Design the housing for a small circuit board worn on the back of a hand. Measure from the middle of its open underside, which a film will close.

The board is 26 × 19 × 1 mm with 1.5 mm corners, and its underside is at 1.5 mm. Two 2.2 mm holes at 6.6 mm either side of the middle, across the board, take 2 × 5 mm thread-forming screws from below.

On top of the board, at its two short ends, stand sockets 2.9 mm high, one 12 mm wide and one 6 mm. Their plugs go in from the ends.

The housing sits on a patch 34 × 26 mm. Air tubes and cloth lie over it, so keep it under 8 mm high, with nothing to catch. Expect sweat. We make 50 a year and have no moulding press.

At 50 a year and without a press, I print it in PA12 powder, which needs no supports. Once the pod is out of the powder bed, the loose powder is tipped and blown out of the open side.

The walls are 1.2 mm, with 0.4 mm of play round the board, which makes the pod 29.2 × 22.2 mm. The roof is 1.5 mm thick and its underside is at 5.8 mm, 0.4 mm above the sockets. Total height is 7.3 mm. The upper edges are rounded to 1.5 mm for the tubes and cloth.

Two 4.6 mm posts come down from the roof to the board's top. Their 1.5 mm pilot holes run right through the roof, so they can be cleared of powder, and the screws get 4 mm of thread.

Each end has a door 0.4 mm wider than its socket on either side. The doors start at 1.5 mm, over a sill, so the film below has an unbroken rim to stick to.

The part in build123d (millimetres):

```python
"""Sensor pod."""

from collections import namedtuple
from build123d import *

LONG_HINGES = (0, 45, 70)
THUMB_R, FINGER_R, LITTLE_R = 11, 10, 9
FINGER_CURL, LONG_LOOPS = (40, 85, 35), (30, 81)
Digit = namedtuple("Digit", "kind knuckle lie twist radius hinges loops side swivels curl")
DIGITS = {
    "thumb": Digit("Short", (-24.5, 32, -44), (-48, 27, 16), 0, THUMB_R, (0, 38), (30, 54), -1, (35, 25), (50, 60)),
    "index": Digit("Index", (-2, 27, -2), (-19, 6, 0), 0, FINGER_R, LONG_HINGES, LONG_LOOPS, 1, (25, 30), FINGER_CURL),
    "middle": Digit("Long", (7, -0.5, 1), (0, 1, 0), 0, FINGER_R, LONG_HINGES, LONG_LOOPS, 1, (10, 30), FINGER_CURL),
    "ring": Digit("Long", (-6.5, -25, -9), (33, 1, 0), -27, FINGER_R, LONG_HINGES, LONG_LOOPS, 1, (5, 10), FINGER_CURL),
    "little": Digit("Short", (-13, -43.5, -29), (48, -5, 0), -33, LITTLE_R, (0, 35, 53), (28, 64), 1, (-35, -25), FINGER_CURL),
}
BOARD_L = 26
BOARD_W = 19
BOARD_T = 1
BOARD_R = 1.5
BOARD_LEVEL = 1.5
BOARD_SCREWS = [(0, 6.6), (0, -6.6)]
POD_WALL, POD_ROOF, POD_PLAY, POD_H, POD_POST, POD_PILOT = 1.2, 1.5, 0.4, 7.3, 4.6, 1.5
POD_L, POD_W = BOARD_L + 2 * (POD_PLAY + POD_WALL), BOARD_W + 2 * (POD_PLAY + POD_WALL)
POD_R = BOARD_R + POD_PLAY + POD_WALL
JST_PITCH = 1
SENSOR_WAYS, BUS_WAYS = 2 * len(DIGITS), 4
BASE = (Align.CENTER, Align.CENTER, Align.MIN)


def jst_width(ways):
    return (ways + 2) * JST_PITCH


board_top = BOARD_LEVEL + BOARD_T
with BuildPart() as pod:
    with BuildSketch():
        RectangleRounded(POD_L, POD_W, POD_R)
    extrude(amount=POD_H)
    fillet(pod.edges().group_by(Axis.Z)[-1], POD_ROOF)
    with BuildSketch():
        RectangleRounded(POD_L - 2 * POD_WALL, POD_W - 2 * POD_WALL, BOARD_R + POD_PLAY)
    extrude(amount=POD_H - POD_ROOF, mode=Mode.SUBTRACT)
    with Locations(*[(x, y, board_top) for x, y in BOARD_SCREWS]):
        Cylinder(POD_POST / 2, POD_H - POD_ROOF - board_top, align=BASE)
        Cylinder(POD_PILOT / 2, POD_H, align=BASE, mode=Mode.SUBTRACT)
    for end, ways in ((1, SENSOR_WAYS), (-1, BUS_WAYS)):  # doors for the plugs, over a sill
        with Locations((end * POD_L / 2, 0, BOARD_LEVEL)):
            Box(3 * POD_WALL, jst_width(ways) + 2 * POD_PLAY, POD_H - POD_ROOF - BOARD_LEVEL, align=BASE, mode=Mode.SUBTRACT)

result = pod.part
```
